A swinging arm in front of the frame's wall keeps the saw wire tight, and its motor sits behind the wall. We need the hub that joins them through it.

Distances start at the wall's front face and count backward. The arm's back is at -38 mm, with a centring recess 50 mm across and 2 mm deep. A shaft seal for 50 mm sits from 0 to 8 mm. Behind it the wall's bore is 54 mm wide, and the motor's spigot begins at 64 mm. The motor's shaft, 22 mm thick, reaches forward to 15 mm. Its key is 8 mm wide and 32 mm long, centred at 37.5 mm, and stands 3 mm proud.

The arm swings by ±20°. The motor holds 9.55 N m and peaks at 28.6 N m. Hub and motor go in together from behind. Oily grit reaches the seal. Yearly need: 60.

Since hub and motor enter from behind, nothing on the hub may be wider than the wall's 54 mm bore. So it is a plain cylinder of 49.96 mm, 100 mm long. The same surface runs under the seal's lip and centres the arm in its recess. Stainless steel needs no plating that the lip could wear through. But 304 has only about 200 HB, and grit held in the lip would cut a groove in it and let oil through to the motor. A seal in dirt needs about 55 HRC under its lip. So the hub is of stainless 1.4034. Its keyway and threads are cut while it is soft; then it is hardened to 55 HRC and ground to 49.96 mm, with no spiral marks where the lip runs. Hardening also warps the bore, which has only 0.02 mm of play on the motor's shaft, so the bore is ground after it too, to 22.02 mm.

The 22 mm bore is 50 mm long, 5 mm more than the shaft fills. In front of it the bore opens to 30 mm. The keyway's floor lies 14.3 mm from the axis, inside that radius of 15 mm, so the keyway tool runs out freely. At the peak, 28.6 N m / 11 mm = 2.6 kN on 32 x 3 mm of key gives 27 MPa.

Four M5 threads for the arm lie on a 40 mm circle, in the middle of the 10 mm wall. Each takes about 360 N at the peak. An M8 set screw opposite the key stops the hub from sliding, and lies sunk, clear of the wall.

CAD program (FreeCAD, mm):

```python
"""Arm hub."""

import math

import FreeCAD as App
import Part
from FreeCAD import Vector

Y = Vector(0, 1, 0)
Z = Vector(0, 0, 1)
SNUG = 0.02
SLIP = 0.04
DRILL_POINT = 0.3  # of the diameter, at 118 degrees
FRONT_WALL = 60
HUB_SEAL_BORE = 50
PULLEY_PLANE = 17
RISE_X = -70  # where the wire climbs to the tension arm
ARM_X = (RISE_X + PULLEY_PLANE, RISE_X + PULLEY_PLANE + 15)
HUB_FACE, HUB_STEP = ARM_X[1] - 2, 10
ARM_SERVO_SHAFT, ARM_SERVO_KEY = 22, 8
HUB_KEYWAY = ARM_SERVO_SHAFT / 2 + 3.3  # DIN 6885
PITCH = {5: 0.8, 8: 1.25}


def polar(radius, angle, z=0):
    return Vector(radius * math.cos(math.radians(angle)), radius * math.sin(math.radians(angle)), z)


def circle_of(diameter, count, z=0, start=0):
    return [polar(diameter / 2, start + 360 * k / count, z) for k in range(count)]


def revolved(profile):
    """Revolves corners given as (diameter, z) about the z axis."""
    points = [Vector(0, d / 2, z) for d, z in profile]
    return Part.Face(Part.makePolygon(points + points[:1])).revolve(Vector(0, 0, 0), Z, 360)


def blind_thread(d, depth):
    """A tapped hole along z; the core hole goes three pitches deeper and ends in the drill's point."""
    core, floor = round(d - PITCH[d], 1), depth + 3 * PITCH[d]
    return revolved([(0, 0), (d, 0), (d, depth), (core, depth), (core, floor), (0, floor + DRILL_POINT * core)])


def thread_depth(d, length, grip):
    return length - grip + math.ceil(2 * PITCH[d])


# Stepped round with its bore, chamfered at both ends
# Stainless 1.4034, hardened to 55 HRC; outside and bore are then ground to these sizes
outside = HUB_SEAL_BORE - SLIP
bore = ARM_SERVO_SHAFT + SNUG
hub = revolved([
    (30 + 2 * 0.5, HUB_FACE),
    (outside - 2 * 0.5, HUB_FACE),
    (outside, HUB_FACE + 0.5),
    (outside, FRONT_WALL - 0.5),
    (outside - 2 * 0.5, FRONT_WALL),
    (bore + 2 * 1, FRONT_WALL),
    (bore, FRONT_WALL - 1),
    (bore, HUB_STEP),
    (30, HUB_STEP),
    (30, HUB_FACE + 0.5),
])

# Keyway
keyway = Part.makeBox(ARM_SERVO_KEY, HUB_KEYWAY, FRONT_WALL - ARM_X[1], Vector(-ARM_SERVO_KEY / 2, 0, ARM_X[1]))
hub = hub.cut(keyway)

# Tapped holes for the arm's screws, M5x25
arm_thread = blind_thread(5, thread_depth(5, 25, HUB_FACE - ARM_X[0]))
for point in circle_of(40, 4, HUB_FACE, 45):
    hub = hub.cut(arm_thread.translated(point))

# Tapped hole for the set screw on the shaft, M8x10
set_screw_hole = Part.makeCylinder(8 / 2, thread_depth(8, 10, -5), Vector(0, -ARM_SERVO_SHAFT / 2 - 10 - 5, 40), Y)
hub = hub.cut(set_screw_hole)

result = hub
Part.show(result)
```
